Four rollers guide the blade beam of a shear from behind, and each rolls on a hardened flat track 110 mm wide whose face lies 80 mm from the roller's axis. It turns on a pressed-in bronze bush of 90.06 mm outside diameter and 60 mm length, between a shoulder and a washer that stand 61 mm apart. The load reaches 140 kN during a cut, the beam travels 210 mm down and up again at each stroke, scale dust is about, and the yearly need is 240.

Line contact decides the material. With 140 kN on a radius of 80 mm and 56 mm of bearing width, the contact pressure is about 1070 MPa. Mild steel would roll out flat under that. Through-hardened 100Cr6 carries it and matches the hard track.

The diameter follows from the axis: 160 mm. I use the full 60 mm width, which leaves 1 mm of end play in all. The 2 mm chamfers on the tread keep its edges from digging into the track if the roller runs slightly askew.

The bore is 90 mm, 0.06 mm under the bush, which holds it without a key. Chamfers of 1 mm lead the bush in.

The ring is turned from bar, hardened, and then ground, because hardening distorts it and the tread must run true to the bore: any run-out moves the blade. At 210 mm of travel it turns about 150° a stroke.

The model, in FreeCAD:

```python
"""Rear roller."""

import FreeCAD as App
import Part
from FreeCAD import Vector

ROLLER_D = 160
ROLLER_W = 60
ROLLER_PIN = 80


def turned(profile):
    """Revolves a profile of (diameter, z) about z."""
    points = [Vector(d / 2, 0, z) for d, z in profile]
    face = Part.Face(Part.makePolygon(points + points[:1]))
    return face.revolve(Vector(0, 0, 0), Vector(0, 0, 1), 360)


diameter = ROLLER_D
bore = ROLLER_PIN + 10

end = [(bore, 1), (bore + 2, 0), (diameter - 4, 0), (diameter, 2)]
roller = turned(end + [(d, ROLLER_W - z) for d, z in end[::-1]])

result = roller
Part.show(result)
```
